- Lead a bundle of hoses along the outside of a telescopic boom under water, so that they slide and do not snag.
- Bundle: five hoses of 4.5 mm, about 12 mm across together. It slides by 305 mm each time the boom moves.
- Datum: the boom's axis and the rear face of the flange at its front end.
- The aluminium flange has a 36 mm hole for the hoses, 92 mm to starboard of the axis, in a lobe 60 mm wide. The guide is fixed behind it.
- The boom's starboard face lies 65 mm from the axis and runs back 459 mm from the flange.
- Sea water, and knocks from work near the boom.
- Two a year.

A plain tube does this job: nothing along it for hoses to catch on, and a closed wall against knocks.

- Outside 45 mm: it clears the boom by 4.5 mm, and leaves 7.5 mm of the flange's lobe on each side for the weld.
- Wall 3 mm, so the bore is 39 mm. That is wider than the flange's 36 mm hole, so the tube's front edge stands back and the hoses cannot rub on it. They rub on the flange's hole instead, which stands 1.5 mm inside the bore all round: its edge has to be rounded before the tube is welded on, while it can still be reached. A 12 mm bundle slides easily.
- Length 460 mm: it covers the boom from the flange to its rear end, where the hoses would otherwise drag along the outside.

It is aluminium 6061-T6, to weld to the flange, and is sawn from stock tube with no other machining. The price is a plain cut at the rear, where the hoses enter; that edge has to be filed round before they go in.

The part in FreeCAD (millimetres):

```python
"""Hose guide.

z is the tube's own axis, 92 mm to starboard of the boom's. z = 0 lies on the flange's rear face, and z points to the boom's rear end.
"""

import FreeCAD as App
import Part
from FreeCAD import Vector

HOSE_GUIDE = (45, 3, 460)

inside = HOSE_GUIDE[0] - 2 * HOSE_GUIDE[1]
outside = HOSE_GUIDE[0]
length = HOSE_GUIDE[2]

sleeve = Part.makeCylinder(outside / 2, length).cut(Part.makeCylinder(inside / 2, length))

result = sleeve
Part.show(result)
```
